- Sits between the two ball bearings of a drone motor and turns with the shaft, up to about 8,400 rpm.
- Shaft: 6 mm.
- Bearings: 696, 6 x 15 x 5 mm, inner rings 8.9 mm outside. Their housing shoulders hold them with 17 mm between facing sides.
- An M3 screw in the shaft's end clamps both inner rings through this part, with about 1 kN. The balls must not carry that force.
- The fixed housing round it has a 13 mm bore.
- It goes into the housing before the upper bearing. The shaft is then pushed by hand from above through both bearings and this part.
- 200 a year.

The length does the work here: 17 mm, the same as the distance between the bearings, so that the screw's force goes from ring to ring and not through the balls. It must never come out shorter, or the screw draws the inner rings together and loads the balls. I make it 0 to 0.02 mm longer than the distance measured between the housing's shoulders. The ends must also be parallel, or they would tilt the rings. I turn it from 6061 bar: facing, drilling and chamfering one end, then parting off 0.3 mm too long. Parting leaves neither a flat face nor a true length, so I then hold the part in a collet and face that end to length.

The outside is 8 mm. That bears on the inner rings but stays 0.45 mm inside their edge, clear of the shields, and leaves 2.5 mm to the housing. The bore is 6.1 mm, free on the shaft, with a 0.3 mm chamfer at one end to start it. That end goes up, toward the shaft. Until the shaft is in, the part can lie up to 2.5 mm off centre, so a 5.9 mm pin from below centres it and backs out ahead of the shaft.

At the chamfered end the ring's area is π/4 x (8² - 6.7²) = 15 mm², so 1 kN gives 67 MPa, well within 6061-T6.

CAD program (build123d, mm):

```python
"""Bearing spacer."""

from build123d import *

BASE_H = 27
BEARING_696 = (6, 15, 5, 8.9)
SPACER_D, SPACER_BORE, SPACER_LEAD_IN, SPACER_LONG = 8, 6.1, 0.3, BASE_H - 2 * BEARING_696[2]


def outline(points, radii=0, plane=Plane.XY):
    """A polygon with rounded corners: one radius for all, or one for each."""
    with BuildSketch() as sketch:
        with BuildLine():
            Polyline(*points, close=True)
        make_face()
        for point, radius in zip(points, radii if isinstance(radii, (list, tuple)) else [radii] * len(points)):
            if radius:
                fillet(sketch.vertices().sort_by_distance((*point, 0))[0], radius)
    face = sketch.face()
    return plane * (face if face.normal_at().Z > 0 else -face)


def turned(profile):
    """Revolves a profile of (radius, z) about z."""
    revolve(outline(profile, plane=Plane.XZ), Axis.Z)


with BuildPart() as spacer:
    turned([(SPACER_BORE / 2, 0), (SPACER_D / 2, 0), (SPACER_D / 2, SPACER_LONG),
            (SPACER_BORE / 2 + SPACER_LEAD_IN, SPACER_LONG), (SPACER_BORE / 2, SPACER_LONG - SPACER_LEAD_IN)])

result = spacer.part
```
